- Outer segment of a motor-driven finger, 20 a year, for dry indoor use.
- Datum: the joint's axis; x to the tip, z to the finger's back, in mm.
- It hinges in a fork 7.2 wide inside. A 4 mm bush turns on the fork's pin and carries an opening spring, 5.8 outside and 4.5 wide. The spring's leg, 8 long, pushes up at z = 2.65.
- A coupling bar 2 thick pulls on a 2 mm pin at (3, −5.2). With the tendon that wraps it, this pin carries up to 1,400 N.
- A tension sensor, 10 × 6 × 4, sits on 2 mm pins at (21.35, −0.5) and (21.65, −3.5) and points back to the joint. Its 6.8 × 6.4 board stands out to 2.4 from the mid-plane.
- Another 2 mm pin crosses at (9.5, −5.4).
- Two cover halves, ending at x = 47, take M1.6 screws at (9.5, −1.2) and (34.75, −7.6).

The pin at the coupling bar decides the material. The slot for the spring leaves cheeks of 1.1 mm there, and the pin's lead-in takes 0.3 mm of one, so that one, with half of the 1,400 N, has 700 N / (0.8 × 2 mm²) = 440 MPa bearing on its hole. Aluminium 7075-T6 takes that at little weight, and a lug of R2.6 leaves 1.6 mm round the pin.

The link is milled, 7 mm wide, with 0.1 mm of room on each side in the fork. One long slot holds everything: 4.8 mm wide at the spring and 4.2 mm at the sensor. Between them it narrows to 3.6 mm, so that the cover's screw finds a wall of 1.7 mm, nearly five turns of thread. Corners of R1.65 let a 3 mm cutter round.

A roof 0.75 mm thick takes the spring's leg; over the joint it is open. A window of 7.4 × 7 mm, tilted with the sensor, lets the board in from the side. Two 4 mm holes lighten the solid tip.

The model, in CadQuery:

```python
"""Long tip link."""

import math
import cadquery as cq

PIN_D = 2
PIN_SEAT = PIN_D
LEAD_IN = 0.3
SHELL_SCREW = 1.6
TIP_LONG = 23  # tip beyond the bend
CRANK_LINK = 6
CRANK_ANGLE = 60
TONGUE = 3.5
LUG_R = 2
CRANK_LUG_R = 2.6  # the crank pin carries both bar and tendon
MIDDLE_BUSH_SEAT = 4
ROOF_Z = 2.65
TIP_R, TIP_BEND, TIP_BACK_SLOPE, TIP_PAD_SLOPE, TIP_END_R = 3.4, 24, 20, 15, 4.2
TIP_BACK = 4.6
TIP_PAD = -8.6
TIP_SLOT, SPRING_SLOT, TIP_ROOF_X, TIP_SLOT_END = 4.2, 4.8, 4.5, 24.9
TIP_NECK = (9.2, 11.5, 3.6)  # from x, to x, width: the slot narrows, for the thread of the shells' screws
TENDON_PIN, TIP_SCREW, LIGHTENING_D = (9.5, -5.4), (9.5, -1.2), 4
SENSOR_ANCHOR, SENSOR_WINDOW = (21.5, -2), (7.4, 7, 1.3)  # between its two pins; window: length, height, corner
SENSOR_PINS = ((8.3, -1.5), (8.3, 1.5))
TENDON_D = 0.7
SENSOR_BOARD_X = 2.7


def polar(radius, angle, at=(0, 0)):
    return at[0] + radius * math.cos(math.radians(angle)), at[1] + radius * math.sin(math.radians(angle))


def slope(angle):
    return math.tan(math.radians(angle))


CRANK_PIN = polar(CRANK_LINK, -CRANK_ANGLE)


def side_plane():
    """The link's side at +Y, from which it is extruded and drilled."""
    return cq.Workplane("XZ", origin=(0, TONGUE, 0))


def belt(*wheels):
    """The outline that runs anticlockwise round circles (x, y, r): r > 0 a lobe, r < 0 a hollow."""
    ways = []
    for (x0, y0, r0), (x1, y1, r1) in zip(wheels, wheels[1:] + wheels[:1]):
        ways.append(math.degrees(math.atan2(y1 - y0, x1 - x0) - math.acos((r0 - r1) / math.hypot(x1 - x0, y1 - y0))))
    outline = side_plane()
    for k, (x, y, r) in enumerate(wheels):
        come, go = ways[k - 1], ways[k]
        turn = (go - come) % 360 if r > 0 else -((come - go) % 360)
        start = polar(r, come, (x, y))
        outline = outline.lineTo(*start) if k else outline.moveTo(*start)
        outline = outline.threePointArc(polar(r, come + turn / 2, (x, y)), polar(r, go, (x, y)))
    return outline.close()


def pin_seat(d, half, x, z):
    """A hole along Y through a link, with a lead-in on the side that its pin comes from."""
    return (
        cq.Workplane("XY")
        .polyline([(0, half), (d / 2 + LEAD_IN, half), (d / 2, half - LEAD_IN), (d / 2, -half), (0, -half)])
        .close()
        .revolve(360, (0, 0), (0, 1))
        .translate((x, 0, z))
    )


def tip_end(tip):
    run = tip - 6
    return TIP_BEND + run, (TIP_BACK + TIP_PAD) / 2 - run * slope((TIP_BACK_SLOPE + TIP_PAD_SLOPE) / 2)


def tip_holes(tip):
    """Lightening holes, and the shells' screws."""
    end, inner = tip_end(tip), (TIP_SLOT_END + 3.6, -3.4)
    return (inner, end), (TIP_SCREW, ((inner[0] + end[0]) / 2, (inner[1] + end[1]) / 2 - 2.2))


def tip_outline(tip):
    pad = TENDON_PIN[1] - LUG_R
    return belt(
        (0, 0, TIP_R),
        (*CRANK_PIN, CRANK_LUG_R),
        (TENDON_PIN[0], pad - 6, -6),
        (TIP_BEND, pad - 6, -6),
        (*tip_end(tip), TIP_END_R),
        (TIP_BEND - 1, TIP_R - 6, 6),
    )


SENSOR_TILT = math.degrees(math.atan2(SENSOR_ANCHOR[1] - CRANK_PIN[1] - (PIN_D + TENDON_D) / 2, SENSOR_ANCHOR[0] - CRANK_PIN[0]))  # in line with the tendon, which comes over the crank pin


def on_sensor(x, y):
    """A point of the sensor, in the tip link's plane."""
    return polar(y, SENSOR_TILT + 90, polar(x - SENSOR_PINS[0][0], SENSOR_TILT, SENSOR_ANCHOR))


TIP_PINS = (CRANK_PIN, TENDON_PIN, *[on_sensor(*at) for at in SENSOR_PINS])


def tip_slot(x0, x1, wide, z, height):
    """A room with rounded corners in plan, from z."""
    return (
        cq.Workplane("XY", origin=((x0 + x1) / 2, 0, z))
        .rect(x1 - x0, wide)
        .extrude(height)
        .edges("|Z")
        .fillet(1.65)
    )


def sensor_window():
    long, high, corner = SENSOR_WINDOW
    return (
        side_plane()
        .transformed(rotate=(0, 0, SENSOR_TILT), offset=(*on_sensor(SENSOR_BOARD_X, 0), 0))
        .rect(long, high)
        .extrude(2 * TONGUE)
        .edges("|Y")
        .fillet(corner)
    )


tip = TIP_LONG

lightening, screws = tip_holes(tip)
link = tip_outline(tip).extrude(2 * TONGUE)

# the rooms of spring and sensor with the neck between them, and the part that goes through
for x0, x1, wide in (
    (-TIP_R - 2, TIP_NECK[0], SPRING_SLOT),
    (TIP_NECK[1], TIP_SLOT_END, TIP_SLOT),
    (0, TIP_SLOT_END - 2, TIP_NECK[2]),
):
    link = link.cut(tip_slot(x0, x1, wide, ROOF_Z, -15))
link = link.cut(tip_slot(-TIP_R - 2, TIP_ROOF_X, SPRING_SLOT, 0, 5))
link = link.cut(sensor_window())

link = link.cut(pin_seat(MIDDLE_BUSH_SEAT, TONGUE, 0, 0))
for x, z in TIP_PINS:
    link = link.cut(pin_seat(PIN_SEAT, TONGUE, x, z))

for d, points in ((LIGHTENING_D, lightening), (SHELL_SCREW, screws)):
    link = link.cut(side_plane().pushPoints(points).circle(d / 2).extrude(2 * TONGUE))

result = link
```
